We need a small hard insert that turns a roller's travel into a push on a valve plate. Datum: the plate's inner face, into which the insert is let. The plate is 7.8 mm thick; go no deeper than 5 mm.

The roller is 8 mm in diameter and 12 mm long, hardened, and moves 8 mm along the face. At the start the plate must be able to sink 1.8 mm towards the roller's centre line. At the end the roller must just touch the level of the datum. It must then stay there by itself, although nothing but the seal's force, about 410 N per insert, presses on it.

With gas pressure, 4,100 N over the plate's eight inserts, the load on the resting roller rises to 920 N. There is no lubricant, and the insert works in ultra-high vacuum, so the room behind it must vent. One valve takes 16, which makes 4,800 a year.

At 920 N over 11.2 mm of contact, an 8 mm roller presses on a flat with √(82 × 110,000/(π × 4)) = 850 MPa. Soft stainless would dent, so the insert is 440C, turned, milled, hardened to 58 HRC and ground.

It is a 20 mm disc, 4 mm thick, pressed into the plate. Where the roller rests, the disc is still 17 mm wide, more than the roller's length.

Along the roller's way lie a trough, a 30° ramp, a crest of 8 mm radius and a land. The trough lets the plate sink 1.8 mm and leaves 2 mm of steel below. The crest stands 0.05 mm above the datum. The roller stops 1.6 mm beyond it, where the land falls by 2°. There the seal's force pushes it onwards with 410 × tan 2° = 14 N, not back.

A 1.5 mm hole through the middle vents the pocket.

The part in build123d (millimetres):

```python
"""Ramp seat. z = 0 is its underside, on the pocket's floor; the datum, the plate's inner face, is at z = 4. The roller travels towards +Y."""

from math import cos, radians, sin, tan
from build123d import *

PRESS = 0.02
LOCK_D = 8
OVERRUN = 8
RAMP_D, RAMP_T, RAMP_VENT, SPREAD, LAND = 20, 4, 1.5, 1.8, 5  # shut, a roller stands LAND past the middle of its seat
TROUGH_R, RAMP_ANGLE, CREST_R, DETENT_ANGLE = 3.5, 30, 8, 2  # the land falls behind the round crest, so the seal's force keeps the gate locked
CAGE_D = 20
DOWEL = 8
AXLE_D = 5
PIN_D = 8
BUSH_D = 10


def polar(length, angle, start=(0, 0)):
    return start[0] + length * cos(radians(angle)), start[1] + length * sin(radians(angle))


def turned(outside, inside=(), grooves=()):
    """A turned piece from its rising outer and inner profiles, with grooves round the outside."""
    with BuildPart() as body:
        with BuildSketch(Plane.XZ):
            Polygon(*outside, *(inside[::-1] or [(0, outside[-1][1]), (0, outside[0][1])]), align=None)
            for d, start, width in grooves:
                with Locations((d / 2, start)):
                    Rectangle(max(r for r, _ in outside), width, align=Align.MIN, mode=Mode.SUBTRACT)
        revolve(axis=Axis.Z)
    return body.part


def ramp_line():
    """The top of a seat, along the roller's way: back, trough, ramp, crest and land."""
    rest, end, rise, fall = LAND - OVERRUN, RAMP_D / 2 + 1, tan(radians(RAMP_ANGLE)), tan(radians(DETENT_ANGLE))
    touch = polar(LOCK_D / 2, RAMP_ANGLE - 90, (rest, RAMP_T - SPREAD + LOCK_D / 2))
    trough = rest - 0.15  # at rest the roller is just clear of the back
    low = touch[1] - rise * (touch[0] - trough)
    crest = (RAMP_T - low + fall * LAND + rise * trough) / (rise + fall)
    with BuildLine() as top:
        FilletPolyline((-end, RAMP_T), (trough - (RAMP_T - low) / rise, RAMP_T), (trough, low), *[(at, RAMP_T + fall * (LAND - at)) for at in (crest, end)], radius=(TROUGH_R, TROUGH_R, CREST_R))
    return top.wire()


RAMP_R, PIN_R, BUSH_R, AXLE_R, DOWEL_R, CAGE_R = ((d + PRESS + d / 1000) / 2 for d in (RAMP_D, PIN_D, BUSH_D, AXLE_D, DOWEL, CAGE_D))
RAMP_OUT = [(RAMP_R - 0.3, 0), (RAMP_R, 0.3), (RAMP_R, RAMP_T + 0.3)]

top = ramp_line()
with BuildPart() as seat:
    add(turned(RAMP_OUT))
    Hole(RAMP_VENT / 2)
    with BuildSketch(Plane.YZ):
        with BuildLine():
            add(top)
            Polyline(top @ 0, (0, RAMP_D), top @ 1)
        make_face()
    extrude(amount=RAMP_D, both=True, mode=Mode.SUBTRACT)

result = seat.part
```
